This is the pressure shell and frame of a 138 bar ball valve. From the ball's centre, line along Y and stem up Z, it holds a 29 mm ball, a 25 mm seat backed at Y -14.5, and an M32 × 1.5 cap shouldering at Y 22 on a gasket 34.9 × 32.1 × 1 mm; a 10 mm stem with a 15 mm collar bears on a washer topping out at Z 16.8, and 13 mm packing fills Z 18.3 to 21.3. A lever, 20 × 3 mm with a tail from X -2 to 10, turns at Z 25.5 from -Y (open) to -X (shut) and must be stopped at both, where its latch's tongue, 18.4 mm wide, 12 to 17 mm out and down to Z 16.3, must be blocked sideways; the -Y end is a standard 1-5/16-20 twin-ferrule port ending at 55.3 mm, for a 38.1 mm spanner; 8,000 a year.

A shell with stops and a stem boss growing from it suits investment casting, here in 316 for corrosion. The lathe then cuts both ends, and the boss is bored for stem and packing.

A 38 mm barrel leaves 3 mm outside the cap's thread. At 1.5 times 138 bar the hoop stress is 20.7 × 16 / 3 = 110 MPa, about half of yield. The gasket sits in a recess 35 mm across and 0.8 mm deep, so the cap can close metal to metal.

One post, tied to the boss by a rib, does both stops: its face at X -2 meets the lever's tail, and its face at Y 10 meets the lever's side. One lug, with two faces 9.6 mm from the stem's axis, blocks the tongue in both positions with 0.4 mm of play. Beside the lug the barrel is cut down to Z 15.5, 0.8 mm below the tongue. The stem's hole is 10.1 mm, so the collar cannot blow out.

The part in CadQuery (millimetres):

```python
"""Body. Origin at the ball centre; the line runs along Y, the stem along Z."""

from math import cos, radians, tan
import cadquery as cq

HALF_LENGTH = 67.5  # ball centre to each nut's face
HEX = 38.1  # nuts, body and cap
HEX_CHAMFER = 30
SOCKET_D, INSERTION, SOCKET_FLOOR = 25.6, 31, 20
PORT_THREAD = 33.34
PORT_THREAD_LENGTH = 16
PORT_SETBACK, PORT_LENGTH, PORT_NECK_D, PORT_RUN_OUT = 12.2, 20.8, 31.4, 2
CONE_D, CONE_ANGLE = 28.8, 20
BREAK = 0.3
LEAD = 1
BORE_D = 16
SEAT_D = 25
POCKET_RIM = 9.6
POCKET_FLOOR = 14.5
HEX_BACK = 18  # the body's hexagon ends this far before the ball centre
BARREL_D, BODY_END = 38, 22
CHAMBER_D = 30.4
CHAMBER_CONE = 3
CAP_THREAD = 32
CAP_THREAD_DEPTH = 14
RECESS_D = 35
RECESS = 0.8
DECK, DECK_IN, BOSS_D, BOSS_TOP = 15.5, 10.5, 19, 23
LUG_TOP, LUG_OUT, LUG_R = 21, 18, 1.5
POST_W, POST_IN, POST_CLEAR_D, RIB_W = 9, 2, 23.2, 6  # stop post, clear of the lever's hub
CAST_R, ROOT_R = 0.8, 0.5
STEM_D = 10
COLLAR_Z = 14.5
COLLAR_T = 1.5
THRUST_T = 0.8
SPOT_D = 15.2
PACKING_D, PACKING_Z, PACKING_ROOM = 13, 18.3, 3
GLAND_FLANGE = 1.5
GLAND_NOSE = 2.7
PLAY = 0.1  # on the diameter or width of running fits
STRIP_W = 20
STRIP_T = 3
TANG_W = 18.4
TANG_PLAY = 0.4
GASKET_AT = BODY_END - RECESS
PORT_END = HALF_LENGTH - PORT_SETBACK
HEX_FACE = PORT_END - PORT_LENGTH
THRUST_Z = COLLAR_Z + COLLAR_T
SPOT_Z = THRUST_Z + THRUST_T
GLAND_Z = PACKING_Z + PACKING_ROOM
HUB_Z = GLAND_Z + GLAND_NOSE + GLAND_FLANGE
LUG_IN = TANG_W / 2 + TANG_PLAY


def run(rise, angle):
    return rise * tan(radians(angle))


def hex_ends(af, start, end):
    """What the lathe leaves of a hexagon: its corners chamfered at both ends."""
    over = af * 1.16
    step = run((over - af + BREAK) / 2, HEX_CHAMFER)
    return [(af - BREAK, start), (over, start + step), (over, end - step), (af - BREAK, end)]


PORT_OUTSIDE = [(PORT_THREAD - 2 * LEAD, PORT_END), (PORT_THREAD, PORT_END - LEAD), (PORT_THREAD, PORT_END - PORT_THREAD_LENGTH),
                (PORT_NECK_D, PORT_END - PORT_THREAD_LENGTH - PORT_RUN_OUT), (PORT_NECK_D, HEX_FACE)]
THROAT = HALF_LENGTH - INSERTION - run((SOCKET_D - BORE_D) / 2 - BREAK, SOCKET_FLOOR)
PORT_INSIDE = [(CONE_D, PORT_END), (SOCKET_D, PORT_END - run((CONE_D - SOCKET_D) / 2, 90 - CONE_ANGLE)),
               (SOCKET_D, HALF_LENGTH - INSERTION), (BORE_D + 2 * BREAK, THROAT), (BORE_D, THROAT - 2 * BREAK)]
POCKET = [(SEAT_D + 2 * BREAK, POCKET_RIM), (SEAT_D, POCKET_RIM + BREAK), (SEAT_D, POCKET_FLOOR), (BORE_D, POCKET_FLOOR)]
BODY_MOUTH = [(RECESS_D, BODY_END), (RECESS_D, GASKET_AT), (CAP_THREAD, GASKET_AT)]
CHAMBER = [(CAP_THREAD, BODY_END - CAP_THREAD_DEPTH), (CHAMBER_D, BODY_END - CAP_THREAD_DEPTH), (CHAMBER_D, CHAMBER_CONE - POCKET_RIM)]
STEM_BORE = [(SPOT_D, 0), (SPOT_D, SPOT_Z), (STEM_D + PLAY, SPOT_Z), (STEM_D + PLAY, PACKING_Z), (PACKING_D, PACKING_Z),
             (PACKING_D, BOSS_TOP - BREAK), (PACKING_D + 2 * BREAK, BOSS_TOP)]


def flipped(outline):
    return [(d, -at) for d, at in outline]


def turned(outline, axis="Z"):
    """The solid that a closed outline sweeps about the Z or Y axis."""
    return (
        cq.Workplane("XZ" if axis == "Z" else "XY")
        .polyline([(d / 2, at) for d, at in outline])
        .close()
        .revolve(360, (0, 0, 0), (0, 1, 0))
    )


def solid(outline, axis="Z"):
    """The same, filled to the axis."""
    return turned([(0, outline[0][1]), *outline, (0, outline[-1][1])], axis)


def hexagon(af, start, end):
    """A hexagon along -Y with chamfered corners."""
    return (
        cq.Workplane("XZ", origin=(0, -start, 0))
        .polygon(6, af / cos(radians(30)))
        .extrude(end - start)
        .intersect(solid(flipped(hex_ends(af, start, end)), "Y"))
    )


# the latch drops beside it, open and shut, and rides on its top in between
lug = (
    cq.Workplane("XZ", origin=(0, -LUG_IN, 0))
    .moveTo(-LUG_OUT, 0)
    .rect(LUG_OUT - LUG_IN, LUG_TOP, centered=False)
    .extrude(HEX_BACK - LUG_IN)
    .edges("<X and >Z")
    .fillet(LUG_R)
    .faces("<Y")
    .edges("not (>X or <Z)")
    .fillet(CAST_R)
)

# the lever's tail meets it when open, the lever's edge when shut
post = (
    cq.Workplane("XY")
    .moveTo(-POST_IN - POST_W, STRIP_W / 2)
    .rect(POST_W, POST_W, centered=False)
    .extrude(HUB_Z + STRIP_T)
    .cut(cq.Workplane("XY").circle(POST_CLEAR_D / 2).extrude(HUB_Z + STRIP_T))
    .edges("|Z")
    .fillet(CAST_R)
)

# a rib ties the post to the stem's boss
rib = (
    cq.Sketch()
    .circle(BOSS_D / 2)
    .push([(-POST_IN - RIB_W / 2, (STRIP_W + POST_W) / 4)])
    .rect(RIB_W, (STRIP_W + POST_W) / 2)
    .reset()
    .clean()
)
boss = post.union(cq.Workplane("XY").placeSketch(rib).extrude(BOSS_TOP))

# lets the latch's tang down beside the lug
well = (
    cq.Workplane("XY", origin=(-LUG_IN, -HEX_BACK, DECK))
    .box(HEX, HEX_BACK - DECK_IN, HEX, centered=False)
    .faces("<Z")
    .edges()
    .fillet(ROOT_R)
)

# the boss is filleted all round where it stands on the barrel
body = (
    solid([(BARREL_D, -(HEX_BACK + HEX_FACE) / 2), (BARREL_D, BODY_END)], "Y")
    .cut(well)
    .union(boss)
    .edges(cq.selectors.BoxSelector((-BARREL_D / 2, -BOSS_D / 2, 1), (BARREL_D / 2, BODY_END - 1, BARREL_D / 2)))
    .fillet(ROOT_R)
)
body = (
    body.union(hexagon(HEX, HEX_BACK, HEX_FACE))
    .union(lug)
    .union(solid(flipped(PORT_OUTSIDE), "Y"))
    .cut(solid(BODY_MOUTH + CHAMBER + flipped(POCKET + PORT_INSIDE[::-1]), "Y"))
    .cut(solid(STEM_BORE))
)

result = body
```
